- The pivot of a sprung wheel leg. It is fixed in the leg and turns with it through 14 degrees.
- Datum: the leg's middle plane. The leg's aluminium eye is 38 mm wide with a 17 mm bore.
- On each side follow a 3 mm spacer ring and a ball bearing, 17 mm bore and 12 mm wide, whose outer face is 34 mm from the datum.
- Both inner rings must be clamped against the eye from outside, by washers 24 mm across.
- Worst load: 3.6 kN at each bearing's middle, 28 mm from the datum, in opposite directions.
- Wet soil and fertiliser.
- Make 100 a year.

The two loads make a couple of 3.6 kN × 56 mm = 202 N m. The eye takes it along the 36 mm press seat, with a pressure that grows evenly from the middle outward. So the bending still rises inside the eye and is highest 14 mm from the datum: 3.6 kN × 12.1 mm = 44 N m. Even with the threaded bore of 8 mm, which ends just outside that place, the 17 mm section has 458 mm³, so the stress is at most 95 MPa. Stainless 303 stands that easily, resists rust under the rings, and turns well.

The middle 36 mm is 17.04 mm in diameter, a press fit of 0.04 in the eye. It tapers to 17.00 at the eye's faces, so spacers and bearings slide on. Journals and press seat are turned in one chucking and run true to each other.

The length is 67.6 mm against 68 mm over the bearings. The washers therefore stand 0.2 mm clear of each end and press on the inner rings, not on the shaft. Each end has an M8 thread 19 mm deep, and 0.5 mm chamfers lead the rings on.

The part in build123d (millimetres):

```python
"""Pivot shaft."""

from functools import cache
from build123d import *

Z = Vector(0, 0, 1)
CUT = Mode.SUBTRACT
BOTH = (-1, 1)
PITCH = {3: 0.5, 4: 0.7, 5: 0.8, 6: 1, 8: 1.25, 10: 1.5, 12: 1.75}
CORE = {3: 2.5, 4: 3.3, 5: 4.2, 6: 5, 8: 6.8, 10: 8.5}
LEAD_IN = 0.5
BEARING = (17, 40, 12)  # 6203-2RS
SHAFT_L, SHAFT_PRESS = 67.6, 0.04
EYE_W = 38


def rod(d, starts, way, length, mode=Mode.ADD):
    with Locations(*[Plane(Vector(p), z_dir=way) for p in starts]):
        Cylinder(d / 2, length, align=(Align.CENTER, Align.CENTER, Align.MIN), mode=mode)


def holes(d, starts, way, length):
    rod(d, starts, way, length, CUT)


def tapped(d, starts, way, depth):
    """Blind threads, with the tap drill three pitches deeper."""
    holes(d, starts, way, depth)
    holes(CORE[d], starts, way, depth + 3 * PITCH[d])


def outline(*corners):
    """A sketch through the corners; a third number rounds that corner."""
    with BuildSketch() as sketch:
        Polygon(*[c[:2] for c in corners], align=None)
        for x, y, r in (c for c in corners if len(c) == 3):
            fillet(sketch.vertices().sort_by_distance((x, y, 0))[0], r)
    return sketch.sketch


def turned(*corners, mode=Mode.ADD):
    """Revolves (radius, height) corners about z."""
    revolve(Plane.XZ * outline(*corners), Axis.Z, mode=mode)


def shaft_profile():
    r, end, middle = BEARING[0] / 2, SHAFT_L / 2, EYE_W / 2 - 1
    half = [(r - LEAD_IN, end), (r, end - LEAD_IN), (r, middle + 1), (r + SHAFT_PRESS / 2, middle)]
    return [*half, *[(a, -b) for a, b in half[::-1]]]


SHAFT_THREAD = 19


@cache
def make_pivot_shaft():
    with BuildPart() as shaft:
        turned((0, SHAFT_L / 2), *shaft_profile(), (0, -SHAFT_L / 2))
        for k in BOTH:
            tapped(8, [(0, 0, k * SHAFT_L / 2)], -k * Z, SHAFT_THREAD)
    return shaft.part


result = make_pivot_shaft()
```
